- Hangs a 63 A, 690 V starter adapter on three copper bars; houses contacts and latch.
- Datum: height from the bars' front plane, z from the adapter's foot, x from centre.
- Bars: 12–30 wide, 5 or 10 thick, upper edges at z 105.5, 165.5, 225.5.
- Contacts at x 2, 0, −13: strip 11 × 2, tail ending 14 above the bar edge. Springs push 50 N, 3.5 below that edge, through ears 14.8 wide at height 11.3.
- Thickness shoes: 10.6 wide, 5 mm pad, 9.4 travel.
- Latch: 4 thick, Ø3 trunnions at x 21.2, height 2.6, z 205.
- Carrier: back at height 15, 54 wide. Slots 2.95 wide begin at x ±14 (z 86.3, 136, 185.3; at least 10.6 long) and x −21.9 (z 250.6, 5.8 long); fronts at 17.
- Side modules: 9 thick. Ø3.9 holes through both walls at height 5, z 68.5 and 184, with Ø5 barb seats 1.1 deep in the outer face; Ø6 at height −5.5, z 236.
- Creepage 10 mm. 20,000 a year.

The 50 N from each spring never stops, so it should stay inside one piece. Two ledges take the spring's ears directly over a hook, whose 4 mm lip stands 10.2 mm behind the bar plane. At its notch the lip is 2.6 mm thick and sees 6 × 50 × 4.1 / (10.6 × 2.6²) = 17 MPa, modest for glass-filled nylon. PA6-GF30 V0 also insulates, so the contact pockets, walled about 1.6 mm thick, but 1.2 mm at the rim between the top contact and the middle one's lead channel, are part of the same moulding.

Windows in the 2 mm floor let the tool reach the lips, ledges and barbs from both sides; only the dowels need slides. Seven arms hold the carrier. They are 15 mm long and 1.9 mm thick, and catch about 0.7 mm: 3 × 1.9 × 0.7 / (2 × 15²) = 0.9 % strain at assembly. The latch bearings are open slots sunk in the floor, so the latch drops in from the front. Split pegs and a hollow dowel on each side carry the side modules.

The part in FreeCAD (millimetres):

```python
"""Base."""

import FreeCAD as App
import Part
from FreeCAD import Vector
from math import cos, radians, sin, tan

WIDTH, LENGTH, MODULE = 72, 260, 9
HALF = WIDTH / 2 - MODULE
DRAFT, WALL, RIB, PLAY, EDGE_R = 0.6, 2, 1.6, 0.2, 0.8
BAR_PITCH = 60
BAR_WIDTHS = (12, 15, 20, 25, 30)
BAR_THICK = 10
TOP_BAR, LEAD_PITCH = 225.5, 13
POLES = [(x, TOP_BAR - i * BAR_PITCH) for i, x in enumerate((-LEAD_PITCH, 0, 2))]  # contact's x and bar's upper edge
AT_POLES = [Vector(x, 0, z) for x, z in POLES]
FOOT, BASE_H, PARTING_H, GUARD_H, CHEEK_H = 60, 15, 5, -27, -18
GUARD_TAPER, GUARD_TIP, GUARD_WALL, CHEEK_Z = 1.5, 5, 3.2, 226
PEGS, PEG_D = (68.5, 184), 3.5
PEG_SLIT, PEG_BARB, PEG_SEAT = 1.4, 0.65, 1.1
DOWEL_H = -5.5
DOWEL_Z = 236
DOWEL_D = 5.4
DOWEL_BORE = 3
DOWEL_LENGTH = 6
REST_H = -5
LIP_H, LIP, LIP_DROP, LIP_RISE, LEAD_IN, NECK, NECK_RISE = -BAR_THICK - PLAY, 4, 9, 7, (0.6, 2.2), 3, 19
SHOE_W = 10.6
SHOE_TRAVEL = LIP_DROP + 0.4
TOOTH, TOOTH_Z, TOOTH_LENGTH, LAND, GUIDE_X, GUIDE_H = 1.3, -6.6, 2, 0.45, 4.3, (-2.2, -3.8)
CONTACT_W = 11
CONTACT_T = 2
CONTACT_LIFT = 1.2
CREST_H = -CONTACT_LIFT - PLAY
CREST_Z = -3.5
CONTACT_ENDS = (-21, 14)
POCKET = CONTACT_W / 2 + 2 * PLAY
WINDOW = (-17.5, LIP_RISE + 2 * PLAY)
LEAF_T = 0.8
LEAF_R = 3.2
LEAF_H = 9.8
LEAF_SLOPES = (10, 21)
EAR_X = 7.4
EAR = 3.4
LEAF_OUT, (FRONT_SLOPE, REAR_SLOPE) = LEAF_R + LEAF_T, map(radians, LEAF_SLOPES)
LEAF_REAR = (LEAF_H - LEAF_OUT * cos(REAR_SLOPE) - CREST_H - CONTACT_T) / sin(REAR_SLOPE)
LEAF_Z, EAR_Z = CREST_Z - LEAF_REAR * cos(REAR_SLOPE) + LEAF_OUT * sin(REAR_SLOPE), CREST_Z + EAR / 2
LEAF_FRONT = (EAR_Z - LEAF_Z - LEAF_OUT * sin(FRONT_SLOPE)) / cos(FRONT_SLOPE)
EAR_H = LEAF_H + LEAF_OUT * cos(FRONT_SLOPE) - LEAF_FRONT * sin(FRONT_SLOPE)
BAY, LEDGE_Z, ENTRY_Z = EAR_X + 2 * PLAY, (EAR_Z - EAR - PLAY, EAR_Z), (EAR_Z, EAR_Z + EAR + 3 * PLAY)
LATCH_X = 21.2
LATCH_T = 4
PIVOT_H = 2.6
PIVOT_Z = 205
PIVOT_D = 3
LATCH_REST = (128, 140)
LEDGES = [POLES[2][1] - width - 3 * PLAY for width in BAR_WIDTHS]
LATCH_END = LEDGES[-1] - 4
LATCH_SLOT = LATCH_T / 2 + PLAY
BEARINGS = [(LATCH_X + s * LATCH_SLOT, LATCH_X + s * (LATCH_SLOT + RIB)) for s in (-1, 1)]
FLOOR_H = BASE_H + WALL
SNAPS = [(s, 14, (z, z + 10.5)) for z in (86.5, 136, 185.5) for s in (-1, 1)] + [(-1, 21.9, (250.8, 256.2))]
SNAP_ARM = 2.1
BARB = 0.7
BARB_H = FLOOR_H + 0.05
BARB_RISE = 2
BARB_HOOK = 0.25
BARB_WINDOW = 2.2


def about(middle, half):
    return middle - half, middle + half


def wider(span, by):
    return span[0] - by, span[1] + by


def at_poles(*shapes):
    """Copies of the shapes at each of the poles."""
    return [shape.translated(place) for place in AT_POLES for shape in shapes]


def pad(xs, zs, start, end):
    """A rectangular pad or pocket from height start to height end, narrowing by the draft."""
    lean = abs(end - start) * tan(radians(DRAFT))
    (x1, x2), (z1, z2) = sorted(xs), zs
    (y1, in1), (y2, in2) = sorted([(-start, 0), (-end, lean)])
    return Part.makeWedge(x1 + in1, y1, z1 + in1, z1 + in2, x1 + in2,
                          x2 - in1, y2, z2 - in1, z2 - in2, x2 - in2)


def across(points, xs):
    """A profile in (height, z), extruded across the width."""
    corners = [Vector(xs[0], -h, z) for h, z in points]
    return Part.Face(Part.makePolygon(corners + corners[:1])).extrude(Vector(xs[1] - xs[0], 0, 0))


def along(points, side, zs):
    """A profile in (x, height) on one side, extruded along the length."""
    corners = [Vector(side * x, -h, zs[0]) for x, h in points]
    return Part.Face(Part.makePolygon(corners + corners[:1])).extrude(Vector(0, 0, zs[1] - zs[0]))


def cross_rounds(centres, d, xs):
    """Pins or holes at (height, z), across the width."""
    return [Part.makeCylinder(d / 2, abs(xs[1] - xs[0]), Vector(min(xs), -h, z), Vector(1, 0, 0)) for h, z in centres]


def guard_outline():
    """Side outline: guards reach back above and below the bars; the cheek under the upper one has a rest for the top bar."""
    lean = 0.3
    return [(BASE_H, FOOT + lean), (BASE_H, LENGTH - lean), (PARTING_H, LENGTH), (GUARD_H, LENGTH - GUARD_TAPER),
            (GUARD_H, LENGTH - GUARD_TIP), (CHEEK_H - 1, LENGTH - GUARD_TIP - lean), (CHEEK_H, CHEEK_Z + 2 * lean), (REST_H - 1, CHEEK_Z + lean),
            (REST_H, CHEEK_Z - PLAY), (0, CHEEK_Z - lean), (0, FOOT + GUARD_TIP + lean), (GUARD_H, FOOT + GUARD_TIP), (GUARD_H, FOOT + GUARD_TAPER), (PARTING_H, FOOT)]


def throats():
    """The contacts' windows, which run on to the hooks' lips, guides and lead-ins, and the slot for the latch's steps."""
    cuts = [pad(about(0, POCKET), WINDOW, BASE_H, LIP_H)]
    for s in (-1, 1):
        cuts.append(pad((s * (GUIDE_X - PLAY), s * (POCKET - PLAY)), (LIP_RISE, NECK_RISE + PLAY), WALL, GUIDE_H[0]))
    cuts.append(across([(LIP_H, -LIP_DROP), (LIP_H, -LIP_DROP + LEAD_IN[1]), (LIP_H - LEAD_IN[0], -LIP_DROP)], about(0, SHOE_W / 2)))
    return at_poles(*cuts) + [pad(about(LATCH_X, LATCH_SLOT + 0.1), (LATCH_END - 1, LATCH_REST[0]), WALL, 0)]


def blades():
    """The room under each barb and each ledge, down through the floor. Barbs are hooked, so that a pull draws them in."""
    barbs = []
    for s, x, zs in SNAPS:
        barbs.append(pad((s * (x - BARB_WINDOW), s * (x + PLAY)), wider(zs, PLAY), 0, BARB_H))
        barbs.append(along([(x - BARB - PLAY, BARB_H), (x, BARB_H), (x, BARB_H + BARB_HOOK)], s, zs))
    ledges = [pad((s * (POCKET - 0.55), s * (BAY + 0.15)), wider(LEDGE_Z, 0.4), LIP_H, EAR_H) for s in (-1, 1)]
    low, high = LEDGE_Z
    ledges.append(across([(EAR_H, low), (EAR_H, high), (EAR_H + (high - low) * tan(FRONT_SLOPE), low)], about(0, BAY - PLAY)))
    return barbs + at_poles(*ledges)


lower, upper = [pad(about(0, HALF), wider((FOOT, LENGTH), 1), PARTING_H, end) for end in (BASE_H, GUARD_H)]
base = lower.fuse(upper).common(across(guard_outline(), about(0, WIDTH))).removeSplitter()
base = base.cut(pad(about(0, HALF - WALL + PLAY), wider((FOOT, LENGTH), -RIB), BASE_H, WALL))
base = base.makeFillet(EDGE_R, [e for e in base.Edges if abs(e.CenterOfMass.y + WALL) < 1e-4])
base = base.cut(pad(about(0, HALF - WALL), wider((FOOT, LENGTH), -GUARD_WALL), GUARD_H, 0))

# contact pockets, of which the middle one runs on as a lead channel
pockets = [(z + CONTACT_ENDS[0] - 2 * PLAY, end + CONTACT_ENDS[1]) for (_, z), end in zip(POLES, (TOP_BAR, TOP_BAR, POLES[2][1]))]
base = base.fuse([pad(about(x, POCKET + RIB), (low - RIB, high), WALL, BASE_H - PLAY)
                  for (x, _), (low, high) in zip(POLES, pockets)]).removeSplitter()
base = base.cut([pad(about(x, POCKET), (low, high + 1), BASE_H, WALL) for (x, _), (low, high) in zip(POLES, pockets)])

# a stop behind the contact's tail, and a bay in which the spring's ears go down and slide under the ledges
stop = pad(about(0, GUIDE_X - 0.3), (CONTACT_ENDS[1] + PLAY, CONTACT_ENDS[1] + PLAY + WALL), WALL, WALL + CONTACT_T)
bay = pad(about(0, BAY + RIB), wider((LEDGE_Z[0] - PLAY, ENTRY_Z[1]), RIB), WALL, BASE_H - PLAY)
base = base.fuse(at_poles(stop, bay)).removeSplitter()
base = base.cut(at_poles(pad(about(0, BAY), ENTRY_Z, BASE_H, WALL)))

# hook: two necks sit on the bar and guide the shoe; the lip reaches behind the bar, notched for the shoe's tooth
hook = []
for s in (-1, 1):
    hook.append(pad((s * (POCKET - 2 * PLAY), s * (POCKET + NECK)), (0, NECK_RISE), 0, LIP_H - LIP))
    hook.append(pad((s * GUIDE_X, s * (POCKET + 1)), (WINDOW[1], NECK_RISE - PLAY), *GUIDE_H))
hook.append(pad(about(0, POCKET + 1), (PLAY, LIP_RISE), LIP_H, LIP_H - LIP))
hook.append(pad(about(0, SHOE_W / 2), (-LIP_DROP, 1), LIP_H, LIP_H - LIP))
base = base.fuse(at_poles(*hook)).removeSplitter()
high = TOOTH_Z + SHOE_TRAVEL  # the lower notch runs out at the tip, for a screwdriver; the upper one's far side stands above the land, as an end stop
notches = [pad(about(0, POCKET - PLAY), wider(zs, PLAY), LIP_H - LIP, LIP_H - LIP + deep)
           for zs, deep in (((TOOTH_Z, high), LAND), ((-LIP_DROP, TOOTH_Z), TOOTH + 0.1), ((high - TOOTH_LENGTH, high), TOOTH + 0.1))]
base = base.cut(at_poles(*notches))
base = base.cut(throats()).removeSplitter()

# slotted bearings for the latch, sunk in the floor so that a lifted adapter pulls it nearly straight
base = base.fuse([pad(xs, about(PIVOT_Z, 4), WALL, PIVOT_H + PIVOT_D / 2)
                  for xs in (BEARINGS[0], (BEARINGS[1][0], HALF - 1))]).removeSplitter()
base = base.cut(pad(about(LATCH_X, LATCH_SLOT + RIB + PLAY), about(PIVOT_Z, PIVOT_D / 2 + PLAY), PIVOT_H + PIVOT_D, PIVOT_H - PIVOT_D / 2 - 0.05))

# snap arms for the carrier
base = base.fuse([pad((s * (x - BARB - PLAY), s * (x + SNAP_ARM)), zs, WALL, BARB_H + BARB_RISE) for s, x, zs in SNAPS]).removeSplitter()
base = base.cut([along([(x - 1, BARB_H + PLAY), (x - 1, BARB_H + BARB_RISE), (x + 0.4, BARB_H + BARB_RISE)], s, zs) for s, x, zs in SNAPS])

# split pegs and a hollow dowel for the side module
pins, bores = [], []
r, tip = PEG_D / 2, HALF + MODULE
catch = tip - PEG_SEAT + PLAY
for s in (-1, 1):
    for z in PEGS:
        corners = [Vector(s * x, y - PARTING_H, z) for x, y in ((HALF - 1, 0), (tip, 0), (tip, r), (catch + PLAY, r + PEG_BARB),
                                                                (catch, r + PEG_BARB), (catch, r), (HALF - 1, r))]
        peg = Part.Face(Part.makePolygon(corners + corners[:1])).revolve(Vector(0, -PARTING_H, z), Vector(1, 0, 0), 360)
        slit = Part.makeBox(2 * MODULE, 2 * PEG_D, PEG_SLIT, Vector(s * tip - MODULE, -PARTING_H - PEG_D, z - PEG_SLIT / 2))
        flat = Part.makeBox(4 * MODULE, 0.7 * PEG_D, 2 * PEG_D, Vector(s * tip - 2 * MODULE, -PARTING_H - 0.35 * PEG_D, z - PEG_D))
        pins.append(peg.cut(slit).common(flat))
    pins += cross_rounds([(DOWEL_H, DOWEL_Z)], DOWEL_D, (s * (HALF - 1), s * (HALF + DOWEL_LENGTH)))
    bores += cross_rounds([(DOWEL_H, DOWEL_Z)], DOWEL_BORE, (s * HALF, s * (HALF + DOWEL_LENGTH)))
base = base.fuse(pins).removeSplitter()
base = base.cut(bores)
base = base.cut(blades()).removeSplitter()

result = base
Part.show(result)
```
